Design the shaft on which the outer rotor of a drone's lift motor turns, at up to 3,000 rpm. Heights count up from the underside of the motor's base.

- Two 6902 bearings (15 mm bore, 7 mm wide) have their lower faces at 4 and 27 mm. The upper one is stopped from above by the base. The lower one slides in the base, and a 16 mm spacer between the two inner rings passes its upward load to the upper one.
- A cover plate closes the base at 0. Below the lower bearing, a space 22 mm across is free.
- The rotor bell is cast aluminium, with a 16.00 mm bore from 38 to 52 mm.
- The propeller hub sits on the bell at 52 mm and must be centred. Its recess is 20.1 mm across and 3.5 mm deep.

The propeller lifts the bell with up to 230 N. Its torque goes from bell to hub without passing through your part. The motor is ventilated, so spray gets in. We use 16,000 a year.

Lift tries to draw the shaft up out of its bearings, so I give it a positive stop at each end. A 20 mm head rests on top of the bell, and a circlip sits under the lower bearing. The 14.3 mm groove leaves a shoulder of 16 mm², which 230 N loads to 14 MPa. The press fit in the bell doesn't have to hold the lift.

The head does a second job: it stands 3 mm proud and centres the hub, with 0.1 mm of play across and 0.5 mm above.

The journal is 15 mm. The bell's seat is 16.026 mm, a 0.026 mm press. Being larger, it lets the journal pass through the bell freely, and a short cone leads it in. The tip ends 1 mm above the cover plate.

Everything is round about one axis, so it is turned from bar in one chucking, and journal and press seat are ground. If the seat ran square into the head, the grinding wheel would leave a small radius there, and the sharp edge of the bell's bore would ride on it and keep the head from lying flat. So there is a relief groove right under the head, 1.5 mm wide and 15.4 mm across at the bottom. That is 0.3 mm inside the bell's bore, so the groove's own corner radius, 0.2 mm at most, stays clear of the edge. The seat still grips the bell over 10.5 mm. Stainless 303 cuts easily and resists rust far better than plain steel.

The part in FreeCAD (millimetres):

```python
"""Motor shaft."""

import FreeCAD as App
import Part
from FreeCAD import Vector

LEAD_IN = 0.5
MOTOR_H = 52
BEARING_D = 15
BEARING_Z = (4, 27)
BELL_HUB_Z = 38
SHAFT_HEAD_D, SHAFT_HEAD_H, SHAFT_SEAT_D, SHAFT_PRESS, SHAFT_TIP = 20, 3, 16, 0.026, 1
CLIP_GROOVE_D = 14.3
CLIP_GROOVE_W = 1.1
RELIEF_D, RELIEF_W = 15.4, 1.5  # the grinding wheel runs out here; corner radius 0.2 at most


def turned(profile):
    """Revolves (radius, height) points about the Z axis."""
    points = [Vector(r, 0, z) for r, z in profile]
    section = Part.Face(Part.makePolygon(points + points[:1]))
    return section.revolve(Vector(0, 0, 0), Vector(0, 0, 1), 360)


def shaft_profile():
    """From the tip: circlip groove, bearing journal, press seat for the bell, relief groove, and the head that pilots the hub."""
    journal, groove, seat, head = BEARING_D / 2, CLIP_GROOVE_D / 2, (SHAFT_SEAT_D + SHAFT_PRESS) / 2, SHAFT_HEAD_D / 2
    low, top = BEARING_Z[0] - CLIP_GROOVE_W, MOTOR_H + SHAFT_HEAD_H
    return [
        (journal - LEAD_IN, SHAFT_TIP), (journal, SHAFT_TIP + LEAD_IN), (journal, low), (groove, low), (groove, BEARING_Z[0]),
        (journal, BEARING_Z[0]), (journal, BELL_HUB_Z + 0.5), (seat, BELL_HUB_Z + 2), (seat, MOTOR_H - RELIEF_W),
        (RELIEF_D / 2, MOTOR_H - RELIEF_W), (RELIEF_D / 2, MOTOR_H), (head, MOTOR_H), (head, top),
    ]


result = turned([(0, SHAFT_TIP), *shaft_profile(), (0, MOTOR_H + SHAFT_HEAD_H)])
Part.show(result)
```
